A two-phase stepper motor with 1.8° steps needs the fixed iron of its magnetic circuit. The axis and the rear end face are the datums.

- Rotor: 35 h5, 50 teeth at 7.2°, lying between 2.5 and 30.3 from the rear face. Air gap 0.05.
- End bells: joint faces 32.8 apart, each with a 35.1 js6 spigot that enters the bore by 1.7.
- Four 3 mm tie screws run through at ±25.3, ±16.
- The core is the motor's outer skin, within 56.4 square. M5 mounting screws with 8.5 heads pass along the outside at ±23.57, ±23.57.
- Winding: 96 turns of 0.8 mm enamelled wire a phase at 2.8 A, laid by a needle 2 thick that works from the bore. Wire must not touch bare steel.
- Insulators: a nylon frame on each end face, with a saddle 1 thick over each pole under the wire, and 2.4 posts that reach 3 into the slots' outer corners.
- 200,000 a year.

The flux reverses with every few steps, so the core is a stack of 0.5 mm M400-50A sheets, stamped and interlocked. Eight poles of five teeth stand 45° apart. That is 6.25 rotor pitches, so changing phase moves the rotor a quarter pitch, 1.8°.

Each pole is 6.2 wide. The yoke is 2.9 at the flat sides, about half a pole, since a pole's flux splits two ways there. Round grooves of 1.4 leave teeth 0.8 wide, over one and a half sheets, which still stamp cleanly. Slot mouths of 4.1 pass the needle, and slot corners of R0.5 take an epoxy coat that keeps the wire off the steel inside the slots. Over the end faces the insulators' saddles do that.

The corners are relieved 9.3 deep, which clears the M5 heads by 0.4. Screw holes are 3.4. The bore is honed to 35.1 H5 last, because it sets the air gap and also centres both bells.

The model, in FreeCAD:

```python
"""Stator core."""

import math

import FreeCAD as App
import Part
from FreeCAD import Vector

FRAME = 56.4
STACK_L = 32.8
SIDE_W = 37.8
RELIEF_R = 4
SIDE_R = 2
TIE_UP = 32
TIE_ACROSS = 50.6
TIE_HOLE = 3.4
POLES, POLE_TEETH, ROTOR_TEETH, GROOVE_W = 8, 5, 50, 1.4
ROTOR_D = 35
AIR_GAP = 0.05
YOKE, SHOE, POLE_W, MOUTH, SLOT_R = 25.3, 19.2, 6.2, 4.1, 0.5  # YOKE, SHOE: from the axis to the slot's outer and inner wall
POLE_ANGLE, TOOTH_ANGLE = 360 / POLES, 360 / ROTOR_TEETH
BORE = ROTOR_D + 2 * AIR_GAP
TIE_PLACES = [Vector(x, y, 0) for x in (-TIE_ACROSS / 2, TIE_ACROSS / 2) for y in (-TIE_UP / 2, TIE_UP / 2)]

ORIGIN, Z = Vector(0, 0, 0), Vector(0, 0, 1)


def upright_edges(shape):
    return [e for e in shape.Edges if abs(e.CenterOfMass.z - STACK_L / 2) < 0.01]


def body():
    """The square, its corners relieved for the mounting screws."""
    wide = Part.makeBox(FRAME, SIDE_W, STACK_L, Vector(-FRAME / 2, -SIDE_W / 2, 0))
    tall = Part.makeBox(SIDE_W, FRAME, STACK_L, Vector(-SIDE_W / 2, -FRAME / 2, 0))
    shape = wide.fuse(tall).removeSplitter()
    inner = [e for e in upright_edges(shape)
             if abs(abs(e.CenterOfMass.x) - abs(e.CenterOfMass.y)) < 0.01]
    shape = shape.makeFillet(RELIEF_R, inner)
    outer = [e for e in upright_edges(shape)
             if max(abs(e.CenterOfMass.x), abs(e.CenterOfMass.y)) > FRAME / 2 - 0.01]
    return shape.makeFillet(SIDE_R, outer)


def slots():
    """The eight winding slots between yoke, poles and shoes."""
    next_pole = App.Rotation(Z, POLE_ANGLE)
    corner = math.tan(math.radians(POLE_ANGLE / 2))
    points = [
        Vector(SHOE, POLE_W / 2, 0),
        Vector(YOKE, POLE_W / 2, 0),
        Vector(YOKE, YOKE * corner, 0),
        next_pole.multVec(Vector(YOKE, -POLE_W / 2, 0)),
        next_pole.multVec(Vector(SHOE, -POLE_W / 2, 0)),
        Vector(SHOE, SHOE * corner, 0),
    ]
    slot = Part.Face(Part.makePolygon(points + points[:1])).extrude(Vector(0, 0, STACK_L))
    slot = slot.makeFillet(SLOT_R, upright_edges(slot))
    return [slot.rotated(ORIGIN, Z, i * POLE_ANGLE) for i in range(POLES)]


bore = BORE

span = (POLE_TEETH - 2) * TOOTH_ANGLE
cuts = slots()
# the bore's seam lies in a mouth
cuts.append(Part.makeCylinder(bore / 2, STACK_L).rotated(ORIGIN, Z, POLE_ANGLE / 2))

# mouths for the winding needle
mouth = Part.makeBox(YOKE - SHOE, MOUTH, STACK_L, Vector(SHOE - (YOKE - SHOE) / 2, -MOUTH / 2, 0))
# drawn on -x, so that the groove's seam faces the axis
groove = Part.makeCylinder(GROOVE_W / 2, STACK_L, Vector(-BORE / 2, 0, 0))
for pole in range(POLES):
    cuts.append(mouth.rotated(ORIGIN, Z, (pole + 0.5) * POLE_ANGLE))
    for i in range(POLE_TEETH - 1):
        angle = pole * POLE_ANGLE - span / 2 + i * TOOTH_ANGLE
        cuts.append(groove.rotated(ORIGIN, Z, 180 + angle))

for place in TIE_PLACES:
    cuts.append(Part.makeCylinder(TIE_HOLE / 2, STACK_L, place))

result = body().cut(cuts)
Part.show(result)
```
